- Last length of the water pipe on a facade-washing drone, ending at the spray head.
- Datum: its rear end, against the stop in a compression union for 10 mm tube. The union covers the first 18 mm.
- Front end: goes 8 mm into the 10.1 mm socket of a 316 nozzle holder and is welded there.
- Holder, head and nozzle add 110 mm beyond the pipe's end, in line with it.
- The nozzle's tip must be at least 530 mm ahead of the datum, and the jet must point 12° below the line of the union.
- Water and detergent at 200 bar, 15 l/min. The jet pushes back with 50 N.
- It must come off for transport. 150 a year.

Detergent, a weld and a compression fitting all suit seamless 316 tube. With 10 mm outside and a 1.5 mm wall, 200 bar gives 20 × (5² + 3.5²) / (5² - 3.5²) = 58 MPa at the bore.

One 12° bend turns the jet, so no angled fitting is needed. It has a 60 mm radius, six times the tube's diameter, which bends without flattening much. The straight run before it is 441 mm and leaves clean round tube for the union. After it come 32 mm: 8 mm for the socket and 24 mm of straight tube beside the weld.

That puts the nozzle's tip about 592 mm ahead of the datum. Across the pipe the jet pushes with 50 × sin 12° = 10.4 N. Its line meets the pipe's axis at the bend, 429 mm ahead of the union's mouth, so it makes 4.5 N m and 60 MPa there. The pipe is passivated after welding.

CAD program (build123d, mm):

```python
"""Front lance pipe."""

from build123d import *

PIPE_D = 10
PIPE_WALL = 1.5
UNION_Y = 1110
UNION_STOP = 4
BEND_Y, BEND_ANGLE, BEND_R, BEND_TAIL = 1555, 12, 60, 32
FRONT_PIPE_RUN = BEND_Y - UNION_Y - UNION_STOP

with BuildPart() as pipe:
    with BuildLine(Plane.YZ):
        Line((0, 0), (FRONT_PIPE_RUN, 0))
        bend = JernArc((FRONT_PIPE_RUN, 0), (1, 0), BEND_R, -BEND_ANGLE)
        PolarLine(bend @ 1, BEND_TAIL, -BEND_ANGLE)
    with BuildSketch(Plane.XZ):
        Circle(PIPE_D / 2)
        Circle(PIPE_D / 2 - PIPE_WALL, mode=Mode.SUBTRACT)
    sweep()

result = pipe.part
```
